On one side of a robot's drive wheel, the hub is held in its fork by a short fixed axle. Distances are from the middle of the tread. The hub's bearing, 15 mm bore and 7 mm wide, lies from 22.5 to 29.5 mm, and gears turn up to 22 mm. A lip seal for an 18 mm shaft follows, from 29.6 to 32.6 mm. The fork's leg reaches from 33 to 39 mm and has a slot 10.1 mm wide, open at the bottom, into which the axle is pushed from below. The other side of the wheel fixes its place along the axle, so this side must not load the bearing endways when it is tightened. The bearing presses with up to 1.2 kN. Nothing may reach past 65 mm. The floor is washed. 800 a year.

The slot limits the section: a round neck of 10 mm, which enters at any angle. The bearing's 1.2 kN acts 7 mm inside the leg, so the neck sees 8,400 / 98 = 86 MPa in bending. The nut's pull adds to that. Tightened to 30 N m, and no further, it pulls with about 30,000 / (0.2 x 14) = 10,700 N, which is 10,700 / 78.5 = 136 MPa in the neck, so 222 MPa in all. Stainless steel 1.4057, quenched and tempered to QT800, yields at 600 MPa and is strong enough, turned with the bearing and seal seats in one chucking.

Quenched and tempered 42CrMo4 yields at over 650 MPa, but bare it rusts where the washing water reaches it, in the slot and at the seal, and a rusty track wears the lip.

An 18 mm collar runs under the seal and bears on the leg's inner face. Outside the leg follows an M14 x 1.5 thread for a washer and nut, which clamp the leg against the collar, so the pull of the nut stays in the neck and the leg.

The bearing seat is 14.99 mm and slides in its bearing. Its shoulder lies at 29.9 mm, 0.4 mm clear of the inner ring, so tightening puts no end load on the bearing.

The axle ends at 56 mm. Its last 6 mm have flats 10 mm apart, for a spanner that holds it while the nut is turned.

The part in CadQuery (millimetres):

```python
"""Stub axle, of stainless steel 1.4057+QT800."""

import cadquery as cq

FIT_N7 = 0.006
FORK_Y = 39
LEG_Y = 33
AXLE_R = 7
FLATS = 10
JOURNAL_R = 10
STUB_END = 56
STUB_FLATS = 6
STUB_FLOAT = 0.4
CARRIER_W = (10.5, 22.5)
STUB_SHOULDER, STUB_NECK_END = CARRIER_W[1] + 7 + STUB_FLOAT, FORK_Y + 0.5
STUB_START = CARRIER_W[1] + 0.2
STUB_R = 7.5 - FIT_N7
STUB_AXLE = [
    (0, STUB_START),
    (STUB_R - 0.4, STUB_START),
    (STUB_R, STUB_START + 0.4),
    (STUB_R, STUB_SHOULDER),
    (9 - 0.4, STUB_SHOULDER),
    (9, STUB_SHOULDER + 0.4),
    (9, LEG_Y - 0.4),
    (9 - 0.4, LEG_Y),
    (FLATS / 2, LEG_Y),
    (FLATS / 2, STUB_NECK_END),
    (AXLE_R, STUB_NECK_END),
    (AXLE_R, STUB_END - 1),
    (AXLE_R - 1, STUB_END),
    (0, STUB_END),
]

axle = cq.Workplane("XZ").polyline(STUB_AXLE).close().revolve(360, (0, 0, 0), (0, 1, 0))

flats = (
    cq.Workplane("XY", origin=(0, 0, STUB_END - STUB_FLATS))
    .pushPoints([(side * (FLATS + JOURNAL_R) / 2, 0) for side in (-1, 1)])
    .rect(JOURNAL_R, 4 * AXLE_R)
    .extrude(STUB_FLATS)
)

result = axle.cut(flats)
```
